Wet sand, soil and mortar ride in this wheelbarrow tray, at least 35 litres level and up to 80 kg, and it must be light, stack for shipping and leave no sharp edge for a hand. Taking the top of the front cross member, on the centreline, as the datum and its plane as level, a second cross member lies 304 mm behind; both are 32 mm wide, with 7 mm square holes for M6 cup square bolts 154 mm (front) and 172.6 mm (rear) either side. Two stays prop the front at bolts 112 mm either side, 214 mm ahead and 165 mm up, on tabs that rise forward at 51 degrees and have square holes; a 350 mm tyre turns about an axle 237 mm ahead and 125 mm below, and the tray may be 700 mm wide; we need 100,000 a year.

At this volume a deep-drawn tray pays for its die and has no corners to weld. I use 0.45 mm DC01 to keep it light. The draw is about 163 mm deep in front, so the walls slope and meet in 110 mm corners, with 55 mm round the floor. The slopes also let the trays nest.

The front wall follows the stays' tabs and clears the tyre by 27 mm. The mouth is 726 x 558 mm, and the tray holds about 40 litres.

Such thin sheet would sag between the cross members, so five ribs, 9 mm high and 56 mm apart, run from one to the other. The floor's holes are 7 mm square, to match those below. The front wall's are 9 mm round, because there the stay holds the bolt's neck. The lip is turned down and curled under after trimming, which hides the edge and stiffens the rim.

CAD program (FreeCAD, mm):

```python
"""Tray. The lip is turned down and curled under, so that no hand meets the sheet's edge.

The underside of the lip's flat lies on z = 0, centred on the origin, and +x points to the rear.
The top of the front cross member lies at x = -117.8, z = -157.5, and its plane rises by 6 degrees to the rear.
"""

import FreeCAD as App
import Part
from FreeCAD import Vector
from math import cos, radians, sin, tan

TYRE_R = 175
CLIP_T = 2
CLIP_BOLT = 25
CLIP_EYE = 25.4
TUBE_D = 28
FORK_SLOPE = 27.5
DECK_SLOPE = 3.5
FORK_AHEAD = 49
FORK_L = 249
SPLAY, APEX_X = 9, -740  # the frame's two rails, under the cross members, each open by SPLAY from the centreline at APEX_X, which is measured from the axle, as TRAY_X is
MEMBER_T = 3
MEMBER_PITCH = 304
LEG_Y = 154
TOE = 3.5
STAY_BOLT = 22
TRAY_X, TRAY_Z, TRAY_TILT = 354, 466, 2.5
TRAY_L, TRAY_W, LIP_W, LIP_CORNER_R = 768, 600, 21, 130
LIP_R, LIP_H = 4.5, 5.5  # the lip turns down by LIP_H, then curls under
FRONT_WALL, REAR_WALL, WALL_R, FLOOR_R, MOUTH_R = 45, 50, 110, 55, 8
TRAY_T, SIDE_WALL = 0.45, 65  # 26 gauge sheet, and the slope of the sides
RIB_L, RIB_H, RIB_R, RIB_ROOT_R, RIB_PITCH, RIB_COUNT = 304, 9, 25, 12, 56, 5  # ribs span the floor between the cross members
SQUARE = 7
SQUARE_R = 0.5
WALL_HOLE = 9  # round in the tray's front wall, where the stay holds the neck


def ahead(point, slope, length):
    """The point of the side view that lies so far along a slope."""
    return point + Vector(cos(radians(slope)), 0, sin(radians(slope))) * length


def meet(a, slope_a, b, slope_b):
    """Where two sloping lines of the side view cross."""
    across = ahead(Vector(), slope_b + 90, 1)
    return ahead(a, slope_a, (b - a).dot(across) / ahead(Vector(), slope_a, 1).dot(across))


def shift(x, y, z):
    return App.Placement(Vector(x, y, z), App.Rotation())


def station(point, slope):
    """A place whose x runs up the slope and whose z stands square on it."""
    return App.Placement(point, App.Rotation(Vector(0, 1, 0), -slope))


def both_sides(place, y):
    return [shift(0, side * y, 0) * place for side in (-1, 1)]


def on_rail(point):
    return Vector(point.x, (point.x - APEX_X) * RAIL_SPREAD, point.z)


RAIL_SPREAD = tan(radians(SPLAY)) / cos(radians(DECK_SLOPE))
AXLE = Vector(0, 0, TYRE_R)
OVER_AXLE = ahead(AXLE, FORK_SLOPE + 90, CLIP_EYE / 2 + CLIP_T + TUBE_D / 2)
KINK = ahead(OVER_AXLE, FORK_SLOPE, -FORK_AHEAD)
KNEE = ahead(KINK, FORK_SLOPE, FORK_L)
CLIP_Y = on_rail(ahead(OVER_AXLE, FORK_SLOPE, -CLIP_BOLT)).y
DECK = station(
    meet(KNEE, DECK_SLOPE, Vector(APEX_X + LEG_Y / RAIL_SPREAD, 0, 0), 90), DECK_SLOPE
) * shift(0, 0, TUBE_D / 2)
REAR_LEG_Y = LEG_Y + MEMBER_PITCH * tan(radians(TOE))
TRAY = station(Vector(TRAY_X, 0, TRAY_Z), -TRAY_TILT)
TRAY_FLOOR = TRAY.inverse() * DECK * shift(0, 0, MEMBER_T)
TRAY_FRONT = station(Vector(LIP_W - TRAY_L / 2, 0, 0), -FRONT_WALL)
TRAY_REAR = station(Vector(TRAY_L / 2 - LIP_W, 0, 0), REAR_WALL)
TRAY_SIDES = [
    App.Placement(
        Vector(0, side * (TRAY_W / 2 - LIP_W), 0), App.Rotation(Vector(1, 0, 0), side * SIDE_WALL)
    )
    for side in (-1, 1)
]
RIBS = [
    TRAY_FLOOR * shift(MEMBER_PITCH / 2, (n - RIB_COUNT // 2) * RIB_PITCH, RIB_H - RIB_R)
    for n in range(RIB_COUNT)
]
FLOOR_HOLES = both_sides(TRAY_FLOOR, LEG_Y) + both_sides(
    TRAY_FLOOR * shift(MEMBER_PITCH, 0, 0), REAR_LEG_Y
)
WALL_HOLES = both_sides(TRAY_FRONT * shift(STAY_BOLT, 0, 0), CLIP_Y)


def moved(shape, place):
    shape = shape.copy()
    shape.Placement = place * shape.Placement
    return shape


def inner_edges(face):
    outer = face.OuterWire
    return [edge for wire in face.Wires if not wire.isSame(outer) for edge in wire.Edges]


def square_holes(places, depth):
    """The room for the bolts' necks, so deep to each side of its place."""
    neck = Part.makeBox(SQUARE, SQUARE, 2 * depth, Vector(-SQUARE / 2, -SQUARE / 2, -depth))
    neck = neck.makeFillet(SQUARE_R, [edge for edge in neck.Edges if edge.BoundBox.ZLength > depth])
    return [moved(neck, place) for place in places]


def tray_outline(flange):
    r = LIP_CORNER_R + flange
    x, y = TRAY_L / 2 + flange - r, TRAY_W / 2 + flange - r
    corners = [
        Part.makeCircle(r, Vector(*centre, 0), Vector(0, 0, 1), start, start + 90)
        for centre, start in (((x, y), 0), ((-x, y), 90), ((-x, -y), 180), ((x, -y), 270))
    ]
    edges = []
    for corner, following in zip(corners, corners[1:] + corners[:1]):
        edges += [corner, Part.makeLine(corner.Vertexes[-1].Point, following.Vertexes[0].Point)]
    return Part.Wire(edges)


def rib_form(place, r):
    """A round bar with ball ends, along the x of its place."""
    end, slant = RIB_L / 2, r * sin(radians(45))
    tip_a, tip_b = Vector(-end - r, 0, 0), Vector(end + r, 0, 0)
    a, b = Vector(-end, -r, 0), Vector(end, -r, 0)
    outline = Part.Wire([
        Part.Arc(tip_a, Vector(-end - slant, -slant, 0), a).toShape(),
        Part.makeLine(a, b),
        Part.Arc(b, Vector(end + slant, -slant, 0), tip_b).toShape(),
        Part.makeLine(tip_b, tip_a),
    ])
    return moved(Part.Face(outline).revolve(Vector(0, 0, 0), Vector(1, 0, 0), 360), place)


def tray_form(lift, flange):
    """All that lies under the tray's sheet (lift 0) or under its upper face (lift TRAY_T), out to so far beyond the lip."""
    bowl = Part.makeBox(2 * TRAY_L, 2 * TRAY_W, TRAY_W, Vector(-TRAY_L, -TRAY_W, -TRAY_W / 2))
    above = Part.makeBox(4 * TRAY_L, 4 * TRAY_L, 2 * TRAY_L, Vector(-2 * TRAY_L, -2 * TRAY_L, lift))
    for face in (TRAY_FLOOR, TRAY_FRONT, TRAY_REAR, *TRAY_SIDES):
        bowl = bowl.common(moved(above, face))
    bowl = bowl.makeFillet(
        WALL_R - lift, [edge for edge in bowl.Edges if edge.BoundBox.ZLength > TRAY_W / 2]
    )
    floor = min(bowl.Faces, key=lambda face: face.CenterOfMass.z)
    bowl = bowl.makeFillet(FLOOR_R - lift, floor.Edges)
    for rib in RIBS:
        bowl = bowl.cut(rib_form(rib, RIB_R + lift))
    floor = max(bowl.Faces, key=lambda face: len(face.Wires))  # the ribs pierce it
    bowl = bowl.makeFillet(RIB_ROOT_R - lift, inner_edges(floor))

    outline = moved(Part.Face(tray_outline(flange)), shift(0, 0, lift))
    form = outline.extrude(Vector(0, 0, -TRAY_W / 3 - lift)).cut(bowl)
    top = max(form.Faces, key=lambda face: face.CenterOfMass.z)
    return form.makeFillet(MOUTH_R + lift, inner_edges(top))


def make_drawn_tray(flange):
    """The tray as it leaves the press, with a flat flange."""
    tray = tray_form(TRAY_T, flange).cut(tray_form(0, flange))
    for hole in square_holes(FLOOR_HOLES, 2 * TRAY_T):
        tray = tray.cut(hole)
    wall_hole = Part.makeCylinder(WALL_HOLE / 2, 4 * TRAY_T, Vector(0, 0, -2 * TRAY_T))
    for place in WALL_HOLES:
        tray = tray.cut(moved(wall_hole, place))
    return tray


lip = tray_outline(-LIP_R)
lip_x = TRAY_L / 2 - LIP_R
outer_r = LIP_R + TRAY_T
slant = sin(radians(45))


def lip_point(x, z):
    return Vector(lip_x + x, 0, z)


def lip_line(a, b):
    return Part.makeLine(lip_point(*a), lip_point(*b))


def lip_arc(a, b, c):
    return Part.Arc(lip_point(*a), lip_point(*b), lip_point(*c)).toShape()


section = Part.Wire([
    lip_line((0, 0), (0, TRAY_T)),
    lip_arc((0, TRAY_T), (outer_r * slant, outer_r * slant - LIP_R), (outer_r, -LIP_R)),
    lip_line((outer_r, -LIP_R), (outer_r, -LIP_H)),
    lip_arc((outer_r, -LIP_H), (0, -LIP_H - outer_r), (-outer_r, -LIP_H)),
    lip_line((-outer_r, -LIP_H), (-LIP_R, -LIP_H)),
    lip_arc((-LIP_R, -LIP_H), (0, -LIP_H - LIP_R), (LIP_R, -LIP_H)),
    lip_line((LIP_R, -LIP_H), (LIP_R, -LIP_R)),
    lip_arc((LIP_R, -LIP_R), (LIP_R * slant, LIP_R * slant - LIP_R), (0, 0)),
])
curl = lip.makePipeShell([section], True, False, 1)

result = make_drawn_tray(-LIP_R).fuse(curl).removeSplitter()
Part.show(result)
```
